Needed: 30,000 gears a year for the tail drive of a small model helicopter. The gear slows a brushed motor and turns the tail rotor next to it.

Datum: the face of the shaft's first bearing, counting toward the rotor.
- Pinion: brass, 10 teeth, module 0.4, 20 degrees, shifted by +0.3. It spans 0.6 to 4.1 mm, and its axis is 15 mm from the shaft's.
- Shaft: knurled to 2.6 mm from 0 to 8.5 mm, then 2 mm with a square shoulder.
- Only the bearing's inner ring turns, so the gear must not touch the bearing.
- The rotor's hub begins at 11.5 mm. Two dogs stand out of it toward the gear, 1.5 mm wide and 1.4 mm long, reaching 2.5 mm from the axis.
- Torque at the rotor: 15 mN m at most, at 6,500 rpm.
- It runs open, without grease.

Centre distance and pinion leave one choice of teeth: 2 x 15 / 0.4 less 10 makes 65, a ratio of 6.5. The pinion is shifted by +0.3, so this gear takes -0.3 and the distance stays at 15 mm. At 15 mN m the teeth carry only 1.2 N, so a 2 mm face is enough. Acetal runs dry against brass, and moulding gives teeth, hub and slot in one shot. Five round holes lighten the disc.

The hub is long, 10.9 mm, because it reaches from the bearing to the rotor. It starts 0.6 mm clear of the bearing. Its bore is 2.52 mm over the knurl, a 0.08 mm press, and narrows to 2.1 mm beyond it. That step meets the shaft's shoulder and fixes the gear's place.

A slot 1.55 mm wide across the hub's far end takes the rotor's dogs. It is 2 mm deep, so the hubs meet before the dogs reach the bottom.

The model, in CadQuery:

```python
"""Tail gear. Origin on the axis, in the teeth's face toward the rotor, 3.5 mm from the brief's datum; z points back to the bearing.

The places among the constants count along z too, from a plane 0.5 mm on the rotor's side of the datum.
The slot in the end of the hub drives the rotor. It is 0.6 mm deeper than the rotor's dogs are long, which leaves room for the mark of the rotor's mould gate on a dog's end.
"""

from math import acos, cos, pi, radians, sin, tan
import cadquery as cq

TAIL_ANGLE = -9
TAIL_STAGE = (0.4, 10, 65, 2)
SHIFT = 0.3
WHEEL_BACKLASH = 0.1
TAIL_TUBE = (0.5, 12.5)
TAIL_SHAFT_D = 2
TAIL_GEAR_X = -3
TAIL_ROTOR_X = -15
TAIL_HUB_L = 8
KNURL_D = 2.6
KNURL_START = -8
KNURL_BITE = 0.08
DOG = (1.5, 1.4)


def turned(points):
    """Revolves points (radius, height) about the z axis."""
    return cq.Workplane("XZ").polyline(points).close().revolve(360, (0, 0), (0, 1))


def polar(r, angle):
    return r * cos(angle), r * sin(angle)


def teeth(module, count, shift, backlash):
    """An involute gear of 20 degrees with a tooth on +x."""
    alpha, pitch = radians(20), module * count / 2
    base, root, tip = pitch * cos(alpha), pitch - module * (1.25 - shift), pitch + module * (1 + shift)

    def half(r):
        roll = acos(min(base / r, 1))
        return (pi / 2 + 2 * shift * tan(alpha) - backlash / module) / count + tan(alpha) - alpha - tan(roll) + roll

    flank, step = [root, (root + tip) / 2, tip], 2 * pi / count
    wire = cq.Workplane("XY")
    for k in range(count):
        up, down = ([polar(r, k * step + side * half(r)) for r in flank[::-side]] for side in (-1, 1))
        wire = wire.lineTo(*up[0]) if k else wire.moveTo(*up[0])
        wire = wire.threePointArc(*up[1:]).lineTo(*down[0]).threePointArc(*down[1:])
    return wire.close()


TAIL_HUB_X = (TAIL_ROTOR_X - TAIL_HUB_L / 2, TAIL_ROTOR_X + TAIL_HUB_L / 2)

module, _, count, face = TAIL_STAGE
nose, stop, tail = (x - TAIL_GEAR_X for x in (TAIL_TUBE[0] - 0.6, KNURL_START, TAIL_HUB_X[1]))
part = teeth(module, count, -SHIFT, WHEEL_BACKLASH).extrude(face)
part = part.cut(cq.Workplane("XY").polarArray(7, 0, 360, 5).circle(2.8).extrude(face))
part = part.union(turned([(0, tail), (2.6, tail), (2.8, face / 2), (2.75, nose), (0, nose)]))
r, free = (KNURL_D - KNURL_BITE) / 2, TAIL_SHAFT_D / 2 + 0.05
part = part.cut(turned([(0, tail), (free, tail), (free, stop), (r, stop), (r, nose - 0.5), (r + 0.3, nose), (0, nose)]))
slot = (
    cq.Workplane("XY")
    .box(6, DOG[0] + 0.05, 2 * (DOG[1] + 0.6))
    .rotate((0, 0, 0), (0, 0, 1), TAIL_ANGLE)
    .translate((0, 0, tail))
)

result = part.cut(slot)
```
